A classroom robot car, 3,000 a year, needs the plate that closes its chassis and carries a 68.6 × 53.3 controller, a 38 × 40 driver board and two 9 V batteries, 0.12 kg in all. In mm from the middle of the wheel axle, it meets M3 posts 111 ahead on the centre line and 2 ahead at ±26, upright tabs 8 long × 2.5 at 13 behind, ±30.25, 4 mm dowels 14 ahead at ±39.5, and a snap-in switch (19.2 across × 13) 10.5 behind; pairs of 1.3 mm leads rise 48.5 ahead at ±21 and 47 ahead, 12 to the right. The tyres' inner faces stand at ±52, and a sensor bracket with its rear face 122 ahead must be caught after about 2 mm when knocked, pressing with some 32 N.

The plate has many holes and little load, so it is laser-cut from 2.5 mm MDF: one pass makes outline and openings, with no tooling.

It ends 120 ahead of the axle, which leaves the bracket the 2 mm it may move. The push then runs along the plate: 32 N over a 20 mm wide bracket is 32 / (20 × 2.5) = 0.6 MPa. At 97 wide, the rear clears each tyre by 3.5.

Tab slots of 8.15 × 2.65 and dowel holes of 4.15 leave 0.15 play, since these features locate the drives. The post holes are 3.4 and need not locate anything. Wire holes of 5.5 pass two 1.3 mm leads easily. The switch opening lies on the centre line, between the batteries. The nose is chamfered, the waist slightly drawn in, and two slots of 11 × 3 lie near the front.

CAD program (build123d, mm):

```python
"""Upper deck. x runs rearward from the wheel axle, y to the car's right, z up from the plate's underside."""

import math
from build123d import *

DECK_T = 2.5
NOSE_X, CHAMFER_X, STEP_X, TAIL_X = -120, -96, -61, 22
NOSE_W, FRONT_W, WAIST_W, REAR_W = 54, 93, 89, 97
SLOT_X, SLOT_Y, SLOT_L, SLOT_W = -94.5, 32, 11, 3
WIRE_HOLE_D = 5.5
MOTOR_WIRE_X, MOTOR_WIRE_Y = -48.5, 21
SUPPLY_WIRE_AT = (-47, 12)  # hole for the battery leads
M3_CLEAR = 3.4
REAR_POST_X, REAR_POST_Y = -2, 26  # under the upper batteries; the chassis is opened by their screws from below
MOUNT_TAB = 8
MOUNT_PLAY = 0.15
CASTER_X = -96.5
CASTER_PCD = 29
CASTER_HOLES = [(CASTER_PCD / 2 * math.cos(math.radians(a)), CASTER_PCD / 2 * math.sin(math.radians(a))) for a in (180, -60, 60)]
CASTER_POSTS = [(CASTER_X + x, y) for x, y in CASTER_HOLES]
DECK_POSTS = [CASTER_POSTS[0], (REAR_POST_X, -REAR_POST_Y), (REAR_POST_X, REAR_POST_Y)]
BOX_T = 16
BOX_Y = 31.5  # from the car's middle to the inner face of each drive's gearbox
DOWEL_X = -14
DOWEL_D = 4
BOX_SPLIT = BOX_T / 2
BOLT_X = 13
SWITCH_X = 10.5
SWITCH_CUT_L, SWITCH_CUT_W = 19.2, 13  # cut-out of a 21 x 15 rocker switch
UP = (Align.CENTER, Align.CENTER, Align.MIN)
SIDES = (-1, 1)  # left, right


def pair(x, y):
    return [(x, s * y) for s in SIDES]


def deck_outline():
    """Outline, nose slots, post holes, and the tab slot and dowel hole of each gear motor."""
    step = (REAR_W - WAIST_W) / 2
    with BuildSketch() as deck:
        with BuildLine():
            Polyline((STEP_X - step, WAIST_W / 2), (CHAMFER_X, FRONT_W / 2), (NOSE_X, NOSE_W / 2), (NOSE_X, 0))
            RadiusArc((STEP_X - step, WAIST_W / 2), (STEP_X, REAR_W / 2), -1.3 * step)
            Polyline((STEP_X, REAR_W / 2), (TAIL_X, REAR_W / 2), (TAIL_X, 0))
            mirror(about=Plane.XZ)
        make_face()
        with Locations(*[(SLOT_X, s * SLOT_Y) for s in SIDES]):
            SlotOverall(SLOT_L, SLOT_W, mode=Mode.SUBTRACT)
        with Locations(*DECK_POSTS):
            Circle(M3_CLEAR / 2, mode=Mode.SUBTRACT)
        with Locations(*pair(BOLT_X, BOX_Y - DECK_T / 2)):
            Rectangle(MOUNT_TAB + MOUNT_PLAY, DECK_T + MOUNT_PLAY, mode=Mode.SUBTRACT)
        with Locations(*pair(DOWEL_X, BOX_Y + BOX_SPLIT)):
            Circle((DOWEL_D + MOUNT_PLAY) / 2, mode=Mode.SUBTRACT)
    return deck.sketch


with BuildPart() as deck:
    extrude(deck_outline(), amount=DECK_T)
    with Locations(SUPPLY_WIRE_AT, *[(MOTOR_WIRE_X, s * MOTOR_WIRE_Y) for s in SIDES]):
        Hole(WIRE_HOLE_D / 2)
    with Locations((SWITCH_X, 0)):
        Box(SWITCH_CUT_W, SWITCH_CUT_L, DECK_T, align=UP, mode=Mode.SUBTRACT)

result = deck.part
```
